This part closes the drive end of an 80 mm servo motor, carries its front bearing and bolts the motor to the machine. Stations run rearward from the mounting face.

- Machine: 80 mm square face, pilot 70 h7 x 3, four 6.5 mm holes on a 90 mm circle
- Bearing 20 x 47 x 14 from station 6.5, held both ways; a DIN 472 ring fits behind it
- Shaft seal 30 mm outside, 4 wide, from station 0.5, fitted from the front
- Housing: front face at station 8, bore 75 JS7, to be centred and sealed with a 1.5 mm O-ring
- Four M4 threads in the housing at (35.5, 22) from the axis, repeated every 90 degrees; heads below the mounting face
- From station 15 to 26 only a 53.4 mm bore is free
- Loads: 477 N radial and 178 N axial at the bearing, 9.54 N m
- IP65; 10,000 a year

The flange has to line up pilot, bearing and housing, so those faces are turned on a casting. Die-cast A380 suits 10,000 a year and forms the ribs, screw slots and face groove without cutting.

The bearing sits in a boss 52.2 mm across at its end, which clears the 53.4 mm bore. Its shoulder starts at 42 mm diameter, so it touches only the outer ring. A groove 49.5 mm across takes the retaining ring.

A 5 mm spigot of 74.97 mm centres the housing with 0.03 mm of play. Its O-ring groove leaves 1.15 mm for the 1.5 mm cord, a squeeze of 23%. Eight ribs tie boss to spigot across a web about 4 mm thick under the face groove.

Open slots 4.4 mm deep sink the M4 heads 0.4 mm below the mounting face and leave 3.6 mm of metal under them. The rim has 1.7 degrees of draft.

CAD program (CadQuery, mm):

```python
"""Front flange."""

from math import atan2, cos, degrees, hypot, radians, sin, tan
import cadquery as cq

FRAME = 80
HALF = FRAME / 2
FLANGE_T = 8
TIE_X, TIE_Y = 35.5, 22  # one of the four M4 screws into the housing
M4_CLEAR = 4.5
CAST_STOCK = 0.6  # on the turned faces of the die castings
CORNER_R, FLANGE_DRAFT = 7.5, 1.7
BOLT_CIRCLE, BOLT_HOLE = 90, 6.5
PILOT_D, PILOT_H = 69.98, 3
GROOVE_OD, GROOVE_ID, GROOVE_DEEP = 62, 43, 2.5
SLOT_W, SLOT_DEEP, SLOT_DRAFT = 7.4, 4.4, 3
SEAL_D = 30
SEAL_W = 4
SEAL_AT = 0.5
FRONT_WEB, FRONT_BOSS_D, FRONT_BOSS_END, FRONT_RIBS, RIB_W, RIB_ROOT_R = 3.5, 52.2, 24, 8, 2.4, 0.8
SPIGOT_L, SPIGOT_WALL, SPIGOT_PLAY = 5, 3.6, 0.03  # the spigot is a push fit, as it helps to centre the rotor in the stator
O_GROOVE_AT = 1.3
O_GROOVE_W = 2
O_GROOVE_DEEP = 1.15
FRONT_BEARING, FRONT_BEARING_AT = (20, 47, 14), 6.5  # 6204-2RS C3, locates the rotor
FRONT_SEAT_BORE = FRONT_BEARING[1] - 0.02  # N7
FRONT_BEARING_END = FRONT_BEARING_AT + FRONT_BEARING[2]
BORE_GROOVE_D = 49.5
BORE_GROOVE_W = 1.85
FRONT_BORE = 75


def polar(r, angle):
    return r * cos(radians(angle)), r * sin(radians(angle))


def turn(point, angle):
    x, y = point[:2]
    return (x * cos(radians(angle)) - y * sin(radians(angle)), x * sin(radians(angle)) + y * cos(radians(angle)), *point[2:])


def lean(length, angle):
    """How far a face of that length leans at that draft."""
    return length * tan(radians(angle))


QUARTERS = (0, 90, 180, 270)
TIES = [turn((TIE_X, TIE_Y), a) for a in QUARTERS]
BOLTS = [polar(BOLT_CIRCLE / 2, 45 + a) for a in QUARTERS]


def outline(points):
    """A closed outline through (u, v); (u, v, r) is a rounded corner."""
    corners = [p[:2] for p in points]
    sketch = cq.Sketch().polygon(corners + corners[:1])
    for u, v, r in (p for p in points if len(p) == 3):
        sketch = sketch.reset().vertices(cq.selectors.NearestToPointSelector((u, v, 0))).fillet(r)
    return sketch.reset()


def revolved(points):
    """A round piece, from half of its section through (radius, z)."""
    return cq.Workplane("XZ").placeSketch(outline(points)).revolve(360, (0, 0, 0), (0, 1, 0))


def spigot(bore):
    """A spigot with its O-ring groove, from its foot to its tip, as (radius, height)."""
    r, root = (bore - SPIGOT_PLAY) / 2, bore / 2 - O_GROOVE_DEEP
    groove_end = O_GROOVE_AT + O_GROOVE_W
    return [(r, 0), (r, O_GROOVE_AT), (root, O_GROOVE_AT), (root, groove_end), (r, groove_end), (r, SPIGOT_L - 0.5), (r - 0.5, SPIGOT_L)]


FLANGE_SEAL_BORE = [(SEAL_D / 2 + 0.8, -PILOT_H), (SEAL_D / 2, 0.8 - PILOT_H), (SEAL_D / 2, SEAL_AT + SEAL_W), (SEAL_D / 2 - 0.7, SEAL_AT + SEAL_W)]
FLANGE_SEAT = [  # the shoulder touches the bearing's outer ring only
    (SEAL_D / 2 - 0.7, FRONT_BEARING_AT - 0.5), (FRONT_BEARING[1] / 2 - 3, FRONT_BEARING_AT - 0.5), (FRONT_BEARING[1] / 2 - 2.5, FRONT_BEARING_AT),
    (FRONT_SEAT_BORE / 2, FRONT_BEARING_AT), (FRONT_SEAT_BORE / 2, FRONT_BOSS_END - 0.5), (FRONT_SEAT_BORE / 2 + 0.5, FRONT_BOSS_END)]
FLANGE_PILOT = [(PILOT_D / 2, 0), (PILOT_D / 2, 0.4 - PILOT_H), (PILOT_D / 2 - 0.4, -PILOT_H)]


def flange_plate(z):
    sketch = cq.Sketch().rect(FRAME, FRAME).vertices().fillet(CORNER_R).reset()
    return cq.Workplane("XY", origin=(0, 0, z)).placeSketch(sketch)


def flange_slot():
    """One of the open slots that sink the four screws."""
    depth = SLOT_DEEP + CAST_STOCK
    mouth = SLOT_W + 2 * lean(depth, SLOT_DRAFT)
    return (
        cq.Workplane("XY", origin=(TIE_X + 4, TIE_Y, -CAST_STOCK))
        .slot2D(8 + mouth, mouth)
        .workplane(offset=depth)
        .slot2D(8 + SLOT_W, SLOT_W)
        .loft(ruled=True)
    )


def flange_casting():
    """The flange as it leaves the die, which parts at the mounting face."""
    s = CAST_STOCK
    front, floor, tip, end = -PILOT_H - s, GROOVE_DEEP - PILOT_H, FLANGE_T + SPIGOT_L + s, FRONT_BOSS_END + s
    boss, inner, seat = FRONT_BOSS_D / 2, FRONT_BORE / 2 - SPIGOT_WALL, FRONT_BEARING[1] / 2
    groove = [(GROOVE_ID / 2, front), (GROOVE_ID / 2 + 0.3, floor, 0.8), (GROOVE_OD / 2 - 0.3, floor, 0.8), (GROOVE_OD / 2, front)]
    hollow = [(inner, tip), (inner - lean(tip - FRONT_WEB, 3), FRONT_WEB, 1.2), (boss + lean(end - FRONT_WEB, 1.4), FRONT_WEB, 1.2), (boss, end)]
    bore = [(seat - 0.3, end), (seat - 0.9, FRONT_BEARING_AT + s, 0.8), (SEAL_D / 2 - 1.1, FRONT_BEARING_AT + s), (SEAL_D / 2 - 0.4, front)]
    rim = [(PILOT_D / 2 + 0.4, front), (PILOT_D / 2 + 0.6, -s, 0.6), (HALF - 0.9, -s), (HALF - 0.9, FLANGE_T + s), (FRONT_BORE / 2 + 0.7, FLANGE_T + s, 0.6), (FRONT_BORE / 2 + 0.4, tip)]
    rib_top = tip - 2

    def rib_root(edge):
        """Whether the edge joins a rib to the boss, the web or the spigot."""
        c = edge.Center()
        r = hypot(c.x, c.y)
        off = degrees(atan2(c.y, c.x)) % (360 / FRONT_RIBS) - 180 / FRONT_RIBS
        on_rib = boss - 1 < r < inner + 1 and abs(r * sin(radians(off))) < RIB_W
        free = c.z > rib_top - 0.1 and boss + 1 < r < inner - 1
        return on_rib and not free

    ribs = (  # ribs from the bearing boss to the spigot
        cq.Workplane("XY", origin=(0, 0, FRONT_WEB - 1))
        .polarArray((boss + inner) / 2, 180 / FRONT_RIBS, 360, FRONT_RIBS)
        .rect(inner - boss + 2, RIB_W + 0.6)
        .extrude(tip - FRONT_WEB - 1, taper=2.5)
    )
    part = (
        flange_plate(-s)
        .extrude(FLANGE_T + 2 * s, taper=FLANGE_DRAFT)
        .cut(cq.Workplane("XY").circle(PILOT_D / 2).extrude(HALF, both=True))
        .union(revolved(groove + rim + hollow + bore))
        .union(ribs)
        .edges()
        .filter(rib_root)
        .fillet(RIB_ROOT_R)
    )
    slot = flange_slot()
    for a in QUARTERS:
        part = part.cut(slot.rotate((0, 0, 0), (0, 0, 1), a))
    for x, y in BOLTS:  # cored, then drilled
        core = cq.Solid.makeCone(BOLT_HOLE / 2 - 0.2, BOLT_HOLE / 2 - 0.7, FLANGE_T + 2 * s, pnt=cq.Vector(x, y, -s))
        part = part.cut(cq.Workplane(obj=core))
    return part


spigot_side = [(r, FLANGE_T + h) for r, h in spigot(FRONT_BORE)[::-1]]
clear = FRONT_BORE / 2 - SPIGOT_WALL - 1
turned = FLANGE_SEAL_BORE + FLANGE_SEAT + [(clear, FRONT_BOSS_END), (clear, FLANGE_T + SPIGOT_L)] + spigot_side + [(FRAME, FLANGE_T), (FRAME, 0)] + FLANGE_PILOT
bore_groove = cq.Workplane("XY", origin=(0, 0, FRONT_BEARING_END)).circle(BORE_GROOVE_D / 2).extrude(BORE_GROOVE_W)

result = (
    flange_casting()
    .intersect(revolved(turned))
    .cut(bore_groove)
    .copyWorkplane(cq.Workplane("XY", origin=(0, 0, FRONT_BOSS_END)))
    .pushPoints(BOLTS)
    .hole(BOLT_HOLE)
    .copyWorkplane(cq.Workplane("XY", origin=(0, 0, FRONT_BOSS_END)))
    .pushPoints(TIES)
    .hole(M4_CLEAR)
)
```
